- Tread of a drive wheel on an indoor pallet robot, on concrete, at 1.5 m/s.
- Rolling diameter: 150 mm, fixed by the axle height of 75.
- It sits for good on an aluminium rim, 134 mm in diameter and 48 wide. The rim is bare, knurled on its outer half, and has two grooves 4 mm wide and 2 deep, starting 10 and 34 mm from the inner side.
- A fixed steel wall stands 3 mm beyond the rim's outer side.
- Load: about 2.2 kN. Peak torque: 75 N m. The robot also turns on the spot, which scrubs the tread.
- 2,000 a year.

Torque, scrubbing and a close wall all ask that the tread cannot creep on its rim. TPU hardly sticks to bare aluminium, so the rim is first lightly blasted, degreased and coated with a bonding agent made for TPU on metal. The TPU is then injected over the finished hub, bonds to the coated rim and fills the knurl and both grooves. The grooves lock it sideways.

At 75 N m the rim sees 75/0.067 = 1,120 N. Spread over π × 134 × 47 mm, that is 0.06 MPa of shear on the bond.

The tread is 8 mm thick at its middle and crowned: the diameter falls from 150 to 147.6 at the edges. Turning on the spot then scrubs a narrower strip, and the edges do not dig in. The crown is also where the mould parts.

The tyre stops 0.5 mm short of each side of the rim, which gives the mould a metal edge to seal on and keeps the rubbery edge away from the wall.

The model, in FreeCAD:

```python
"""Tyre."""

import FreeCAD as App
import Part
from FreeCAD import Vector

WHEEL_D = 150
WHEEL_W = 48
TYRE_T = 8
RIM_GROOVE_Z, RIM_GROOVE_W, RIM_GROOVE_D = (10, 34), 4, WHEEL_D - 2 * TYRE_T - 4


def rim_section(edge):
    """The rim's face as (diameter, z), from that far inside each side; the tyre keys into its grooves."""
    rim = WHEEL_D - 2 * TYRE_T
    grooves = [c for z in RIM_GROOVE_Z for c in ((rim, z), (RIM_GROOVE_D, z), (RIM_GROOVE_D, z + RIM_GROOVE_W), (rim, z + RIM_GROOVE_W))]
    return [(rim, edge), *grooves, (rim, WHEEL_W - edge)]


low = Vector(WHEEL_D / 2 - 1.2, 0, 0.5)
high = Vector(WHEEL_D / 2 - 1.2, 0, WHEEL_W - 0.5)
tread = Part.Arc(low, Vector(WHEEL_D / 2, 0, WHEEL_W / 2), high).toShape()  # crowned tread
inside = Part.makePolygon([high, *[Vector(d / 2, 0, z) for d, z in rim_section(0.5)[::-1]], low])
profile = Part.Face(Part.Wire([tread, *inside.Edges]))

result = profile.revolve(Vector(0, 0, 0), Vector(0, 0, 1), 360)
Part.show(result)
```
